The open side of each clamshell half needs a tough border where it meets the other half. This is the one that receives the other shell's tongue.

Datum: the shell's hinge axis, x outward, z up. The halves meet at x = -372. The tongue is centred at z = -295, 62 mm wide at that plane, and narrows at 45 degrees to 40 mm, 11 mm beyond it. Below, you stand on the cutting edge: from its lip at (-372, -810) a bevel climbs outward at 48 degrees for 12 mm, then the top face rises at 13 degrees. At the back you meet the end of a 12 mm strip, x = 146 to 158, topping out at z = -185. A 5 mm end wall fills whatever you leave open, flush inside.

The ram closes the shell with 18.4 kNm, and a stone can take all of it on this border. Constant abrasion. 120 a year.

A stone caught level with the tongue sees 18.4 kNm/0.295 m = 62 kN. On a 50 mm contact, 12 mm plate bears about 104 MPa. Wear steel of 450 HB takes that and the abrasion, and a laser cuts the whole outline in one pass.

The plate is an L. One leg, 109 mm wide, runs up the meeting edge; the other runs back along the top to the strip's end. Thick plate sits only along these two borders, and the thin wall fills the rest. A 70 mm radius in the inner corner avoids a sharp notch between the legs.

The edge stands 1 mm back from the meeting plane, so the cutting edges touch first. The notch is 66 mm wide at its mouth, 42 at its floor and 12 deep. That leaves about 2 mm round the tongue, and the 45 degree flanks guide it in. The plate has no holes. Nothing in the bucket would use them, and two of 18 mm, one in each leg, would go right through to the load and let dry sand trickle out.

The part in build123d (millimetres):

```python
"""Notched edge, drawn flat from the hinge axis: x outward, y up (the brief's z), z through the plate from its inner face."""

from math import acos, atan2, cos, degrees, dist, radians, sin, tan
from build123d import *

def around(r, angle, centre=(0, 0)):
    return centre[0] + r * cos(radians(angle)), centre[1] + r * sin(radians(angle))


HINGE_X = 372
SIDE_T = 12
SKIN_T = 5
TIP, FLOOR_SLOPE = (-HINGE_X, -810), 13
EDGE_IN = 7
EDGE_BEVEL = 35
BACK_X = 155
STRIP_X = 146
STRIP_T = 12
STRIP_TOP = -185
SIDE_X, SIDE_CORNER, SIDE_CHAMFER = TIP[0] + 1, (-340, -204), -236
SIDE_INNER, SIDE_INNER_TOP = (-192, -378, 70), -268  # centre and radius of the inner corner
TONGUE_Y, TONGUE_W, TONGUE_H = -295, 64, 12


def floor(along, up):
    """A point of the shell's floor, from the tip of the cutting edge."""
    return around(up, FLOOR_SLOPE + 90, around(along, FLOOR_SLOPE, TIP))


BEVEL_L = EDGE_IN / tan(radians(EDGE_BEVEL))
SIDE_FOOT = (SIDE_INNER[0] - SIDE_INNER[2] - floor(0, EDGE_IN)[0]) / cos(radians(FLOOR_SLOPE))


def outline(*corners):
    """A face bounded by lines and arcs, anticlockwise round corners (x, y) and circles (x, y, r); r < 0 is hollow."""
    rounds = [(*c, 0)[:3] for c in corners]
    pairs = list(zip(rounds, rounds[1:] + rounds[:1]))
    normals = [degrees(atan2(b[1] - a[1], b[0] - a[0]) - acos(max(-1, min(1, (a[2] - b[2]) / dist(a[:2], b[:2]))))) for a, b in pairs]
    with BuildSketch() as face:
        with BuildLine():
            for (a, b), before, after in zip(pairs, normals[-1:] + normals, normals):
                start, end = around(a[2], after, a), around(b[2], after, b)
                if a[2]:
                    sweep = (after - before) % 360 - 360 * (a[2] < 0)
                    ThreePointArc(around(a[2], before, a), around(a[2], before + sweep / 2, a), start)
                if dist(start, end) > 0.001:
                    Line(start, end)
        make_face()
    return face.sketch


def side_edge_face(height, width):
    """The L-shaped side edge, with a tongue (height > 0) or a notch in its mating edge."""
    flank = abs(height)
    with BuildSketch() as face:
        add(outline(floor(1 / cos(radians(FLOOR_SLOPE)), tan(radians(EDGE_BEVEL)) / cos(radians(FLOOR_SLOPE))), floor(BEVEL_L, EDGE_IN), floor(SIDE_FOOT, EDGE_IN),
                    (*SIDE_INNER[:2], -SIDE_INNER[2]), (BACK_X - SKIN_T, SIDE_INNER_TOP), (STRIP_X + STRIP_T, SIDE_INNER_TOP), (STRIP_X + STRIP_T, STRIP_TOP),
                    SIDE_CORNER, (SIDE_X, SIDE_CHAMFER), (SIDE_X, TONGUE_Y + width / 2), (SIDE_X - height, TONGUE_Y + width / 2 - flank),
                    (SIDE_X - height, TONGUE_Y - width / 2 + flank), (SIDE_X, TONGUE_Y - width / 2)))
    return face.sketch


with BuildPart() as edge:
    extrude(side_edge_face(-TONGUE_H, TONGUE_W + 2), SIDE_T)

result = edge.part
```
